A six-wheeled laboratory rover has a rectangular frame. This member is one of its two long sides, and the suspension's axle passes through it. Dry, dusty rooms.

Distances run along the member from the front corner, where the frame's axes cross:
- The rear corner is at 345 mm. At both corners sits a PVC elbow with a 20.1 mm socket, 16 mm deep, whose bottom is 13 mm from the corner.
- A 10 mm aluminium axle crosses horizontally through the member's axis at 213 mm and is fixed there.
- Vertical M4 deck bolts cross at 54 and 257 mm.
- Hollowed ends of 20 mm PVC members are joined to its inner side at 135 and 169 mm, and to its top at 109 and 305 mm.
- Load: half of a 7 kg rover, 34 N, rests on the axle. At worst the weight sits at the two corners.
- Four a year.

The sockets and the hollowed members ask for a 20 mm round, and PVC can be solvent-cemented to all of them. So I take 20 x 2 mm pressure pipe, sawn to 319 mm to reach both socket bottoms, and drilled.

With the weight at the corners, the front one carries 34 x 132/345 = 13 N, which makes 2.8 N m at the axle. The axle's hole goes through the sides, near the neutral axis for this bending, and leaves about 425 mm³ of section modulus. The stress is under 7 MPa, small for PVC.

The axle's hole is 10.1 mm, which leaves a thin gap for epoxy. The two bolt holes are 4.5 mm and go straight through, top and bottom. At the rear one the moment is 21 N x 88 mm = 1.8 N m, which gives about 6 MPa on the 320 mm³ left there. The joined members need no holes, since their ends fit the plain outside.

The part in FreeCAD (millimetres):

```python
"""Side pipe. It runs along x toward the rear, with z up; x = 0 lies 165 mm behind the front corner."""

import FreeCAD as App
import Part
from FreeCAD import Vector

M4_HOLE = 4.5
PIPE_D = 20
PIPE_WALL = 2
ELBOW_STOP = 13
HALF_WIDTH = 115
FRONT_X = -165
REAR_X = 180
BEARER_X = 4  # the member joined to the inner side 169 mm from the front corner
FRONT_DECK_BOLTS = [(FRONT_X, -14), (-111, -HALF_WIDTH), (-111, HALF_WIDTH), (BEARER_X, -75), (BEARER_X, 75)]
REAR_DECK_BOLTS = [(92, -HALF_WIDTH), (92, HALF_WIDTH), (REAR_X, -77), (REAR_X, 77)]
ROCKER_X = 48
BUSH_BORE = 10


def rod(d, start, end):
    axis = end - start
    return Part.makeCylinder(d / 2, axis.Length, start, axis)


def tube(start, end, holes=(), d=PIPE_D, wall=PIPE_WALL):
    """A length of pipe along x. holes: (x, "y" or "z", diameter), through both walls."""
    a, b = Vector(start, 0, 0), Vector(end, 0, 0)
    pipe = rod(d, a, b).cut(rod(d - 2 * wall, a, b))
    for x, axis, hole_d in holes:
        reach = Vector(0, d, 0) if axis == "y" else Vector(0, 0, d)
        pipe = pipe.cut(rod(hole_d, Vector(x, 0, 0) - reach, Vector(x, 0, 0) + reach))
    return pipe


result = tube(FRONT_X + ELBOW_STOP, REAR_X - ELBOW_STOP,
              ((ROCKER_X, "y", BUSH_BORE + 0.1), *((x, "z", M4_HOLE) for x, y in FRONT_DECK_BOLTS + REAR_DECK_BOLTS if y == HALF_WIDTH)))
Part.show(result)
```
